The striking piece at each end of a combat robot's rotor: 2 a year, in a matched pair.

The rotor arm is aluminium, 9.5 mm thick, with its underside 65 mm above the floor. Its end has a notch 39 mm wide, open outward, with the floor at radius 204.5 mm and sides 5.5 mm long. Its inner corners have a 1.6 mm radius, and its lower edge has a 1 mm chamfer all round. Four 5.5 mm holes at 10.3 mm pitch run across the arm at radius 197.5 mm.

It turns at 3,000 rpm, always the same way. It must bite into an opponent, not glance off, and hit anything 55 mm tall or more. Blows should go into the notch, not the screws.

Below the arm, keep outside radius 189 mm, where our own wheels and guards are, and within 30 mm of the arm's underside. The outermost point may reach radius 250 mm. It must neither chip nor shed its threads.

The head fills the notch with 0.1 mm of play a side, so a blow bears on the notch's wall. A shelf reaches 13 mm inward under the arm, to radius 191.5 mm, and takes four M5 screws from above. It hangs 16.5 mm down, to 48.5 mm from the floor. The screws aren't spared altogether: a 55 mm opponent is struck some 18 mm below the middle of the notch's wall. That tilts the tooth about its trailing edge, and pulls the screw nearest the leading face with 18 × 34.9 / (4² + 14.3² + 24.6² + 34.9²) = 0.31 of the blow. The edge also strikes some 16 mm outside the wall's middle, which swings the tooth outward about its trailing corner and shears the same screw with 16 × 34.9 / 2,044 = 0.27 of the blow.

So as drawn, the tooth misses the need to keep blows off the screws. It must become a fork, with a second shelf, 5 mm thick, on top of the arm to take the tilt, and a hardened 5 mm pin, close-fitting in the arm, in place of that screw to take the shear. The other three screws grow to 25 mm, and the notch's upper edge needs a chamfer like the lower one's. This adds some 37 g a tooth, which must come off elsewhere, as the robot stands at its weight limit.

The leading face is hollowed to a 9 mm radius, which makes a hook with a 1.5 mm edge. Behind a 6 mm land the outer face falls back, so the edge meets the opponent first and the rest doesn't rub.

At about 0.156 kg, the tooth pulls outward with 0.156 × 0.208 × 314² = 3.2 kN, or 0.8 kN a screw. I mill it from 42CrMo4 and harden only the hook. The root and the threads stay tough, since a fully hard tooth could crack there. A 1 mm radius where head meets shelf spreads the stress, and a 12 mm radius takes weight off the inner heel.

The model, in CadQuery:

```python
"""Tooth. Its head sits in the arm's notch and its shelf is screwed under the arm. Only the hook is hardened; root and threads stay tough. x = 0 is the notch's floor, z = 0 the arm's underside."""

import cadquery as cq

ROTOR_T = 9.5
NOTCH_W = 39
NOTCH_X = 204.5
TOOTH_SCREW_R, TOOTH_SCREW_PITCH = 197.5, 10.3
TOOTH_SCREWS = [(k - 1.5) * TOOTH_SCREW_PITCH for k in range(4)]
TOOTH_W, TOOTH_DROP, TOOTH_SHELF, TOOTH_HEEL_R = NOTCH_W - 0.2, 16.5, 13, 12
TOOTH_REACH, TOOTH_BACK, TOOTH_LAND = 20, 7, 6  # from the notch's floor; the outer face falls back behind a short land
TOOTH_HOOK_X, TOOTH_HOOK_R, TOOTH_EDGE = 6, 9, 1.5
TOOTH_CORNER_R, TOOTH_ROOT_R = 1.5, 1


def tooth_outline(root):
    """From x = root outward; the hooked face, toward +y, leads."""
    half = TOOTH_W / 2
    return (
        cq.Workplane("XY")
        .moveTo(TOOTH_HOOK_X, half)
        .lineTo(root, half)
        .lineTo(root, -half)
        .lineTo(TOOTH_BACK, -half)
        .lineTo(TOOTH_REACH, half - TOOTH_LAND)
        .lineTo(TOOTH_REACH, half)
        .lineTo(TOOTH_REACH - TOOTH_EDGE, half)
        .radiusArc((TOOTH_HOOK_X, half), TOOTH_HOOK_R)
        .close()
    )


TOOTH_HOLES = [(TOOTH_SCREW_R - NOTCH_X, y) for y in TOOTH_SCREWS]

head = tooth_outline(0).extrude(ROTOR_T).edges("|Z and <X").fillet(TOOTH_CORNER_R)

tooth = (
    cq.Workplane("XY", origin=(0, 0, -TOOTH_DROP))
    .rect(2 * TOOTH_W, 2 * TOOTH_W)
    .extrude(TOOTH_DROP)
    .union(head)
    .edges(cq.selectors.NearestToPointSelector((0, 0, 0)))
    .fillet(TOOTH_ROOT_R)
    .intersect(tooth_outline(-TOOTH_SHELF).extrude(TOOTH_DROP, both=True))
    .edges("|Y and <X and <Z")
    .fillet(TOOTH_HEEL_R)
    .copyWorkplane(cq.Workplane("XY"))
    .pushPoints(TOOTH_HOLES)
    .hole(5)  # M5
)

result = tooth
```
